Five insulated wires enter a servo motor through a machined window in its aluminium frame: three of 1.8 and two of 1.3. Vibration would rub them on the window's edges, and this part must prevent it.

Datum: the frame's outer flat, at the window's middle. The window is 12 x 9 with 3.5 corner radii. The wall is 2.5 thick at the middle and 3.0 at the window's ends, because its inside is round. A cap covers the window; its gasket leaves at least 8.8 free on either side of the middle, and wire splices lie 1.4 above the flat. The wires are threaded after this part is in place. It sits next to a hot winding and carries no load. Make 20,000 a year.

Both edges of the window have to be covered, the inner one too. A rubber sleeve 3.2 deep does that: it stands 0.7 past the wall at the middle and 0.2 at the ends.

NBR is soft enough to push in by hand and to hold itself. The sleeve is drawn 0.1 a side larger than the window, so it stays under a light squeeze. A collar on the outside, 0.8 thick and 0.8 wide, stops it from slipping through; it stays under the splices and inside the gasket's opening.

The wall is 0.9, round a passage of 10.4 x 7.4 with 2.7 corners. The five wires fill only some 10 mm² of it, so they can be drawn through one after another. The mould parts under the collar.

The model, in CadQuery:

```python
"""Window bush. Keeps the wires off the window's edges."""

import cadquery as cq

WINDOW_W = 12
WINDOW_L = 9
WINDOW_R = 3.5
BUSH_T = 0.8
BUSH_L = 3.2


def window(grow):
    return (
        cq.Sketch()
        .rect(WINDOW_W + 2 * grow, WINDOW_L + 2 * grow)
        .vertices()
        .fillet(WINDOW_R + grow)
        .reset()
    )


flange = cq.Workplane("XY").placeSketch(window(BUSH_T)).extrude(BUSH_T)
sleeve = cq.Workplane("XY").placeSketch(window(0.1)).extrude(-BUSH_L)
opening = (
    cq.Workplane("XY")
    .workplane(offset=-BUSH_L)
    .placeSketch(window(-BUSH_T))
    .extrude(BUSH_L + BUSH_T)
)

result = flange.union(sleeve).cut(opening)
```
